- Carries drive from a gearbox to a show gear in a toy robot's mouth.
- Datum: the floor of the gearbox's socket, which is 7 mm deep and cross-shaped, 7.32 mm across with 2.05 mm slots. It is nylon and grows about 0.06 mm in room air.
- The gear's rear face is 19.15 mm from the datum. It is 9 mm thick, with a cross bore 6.58 mm across and 2.05 mm slots. The last 1.2 mm of the bore widens to 7.7 mm.
- Between them the axle passes a 7.8 mm hole.
- Nothing may stand out in front of the gear.
- Up to 94 rpm, light load.
- A child presses the gear on and pulls it off, with 50 N at most and no loose clip.
- 50,000 a year.

The socket and gear want a cross section, so the axle is two crossed ribs 2 mm thick. It is 7.4 mm across where it enters the socket: 0.08 mm tight when new, and still tight after the nylon has grown.

At 19 mm it steps down to 6.6 mm, and the shoulder locates the gear. The axle is 28 mm long, so it ends 0.15 mm short of the socket's floor and flush with the gear's front.

To hold the gear without a clip, one rib splits into two fingers near the end. Their barbs click out into the widened bore, and ramps on both sides let the gear come off again at an estimated 15 to 25 N. The barbs are flat across and 1.7 mm wide, so their corners meet the round bore first. The barbs stand 3.5 mm from the axis, so a finger 1.15 mm thick bends 0.32 mm over about 4.0 mm, a strain of 1.5 x 1.15 x 0.32 / 4.0² = 3.5%. Acetal that is bent often should stay under about 4%. Barbs 0.15 mm higher would bend the fingers 0.47 mm over about 4.1 mm, a strain of 4.8%, and the fingers would slowly lose their grip. The ramp that holds the gear rises 0.35 mm in only 0.21 mm, so that the low barbs still hold well.

It is moulded lying down, with the rib that carries the fingers in the parting face, so no slide is needed.

The part in OpenSCAD (millimetres):

```openscad
// Short axle. Its end in the socket is z = 0, 0.15 mm above the socket's floor;
// the gear's end points to +Z.

$fn = 96;

GRID = 10;
JOURNAL = 7.4;
PLAY = 0.3;
RIB = 2;
SEAT = 6.6;
HUB_LONG = 7.8;
BARB = 0.2;  // 0.35 would strain the fingers 4.8%, too much for acetal that is bent often
RAMP = 0.21;
GEAR_WIDE = 9;
SHORT_AXLE = 28;
eps = 0.01;

// The section of the kit's axles, along Z.
module cross(start, end, across = JOURNAL) {
    translate([0, 0, start])
        linear_extrude(end - start)
            intersection() {
                circle(d = across);
                union() {
                    square([GRID, RIB], center = true);
                    square([RIB, GRID], center = true);
                }
            }
}

// An axle's end, from its shoulder at z = 0: the cross drives the gear,
// and one rib ends in two fingers that click out behind the hub.
module sprung_end() {
    r = SEAT / 2;
    root = 4;

    cross(-eps, root, SEAT);

    // rib
    translate([0, 0, root - eps])
        linear_extrude(GEAR_WIDE - root + eps)
            intersection() {
                circle(r);
                square([RIB, GRID], center = true);
            }

    // fingers
    for (side = [0, 1])
        mirror([side, 0, 0])
            rotate([90, 0, 0])
                linear_extrude(RIB - PLAY, center = true)
                    polygon([
                        [2, root - eps],
                        [r - 0.15, root - eps],
                        [r - 0.15, HUB_LONG],
                        [r + BARB, HUB_LONG + RAMP],
                        [r - 0.15, GEAR_WIDE],
                        [2, GEAR_WIDE],
                    ]);
}

module axle() {
    union() {
        cross(0, SHORT_AXLE - GEAR_WIDE);
        translate([0, 0, SHORT_AXLE - GEAR_WIDE])
            sprung_end();
    }
}

axle();
```
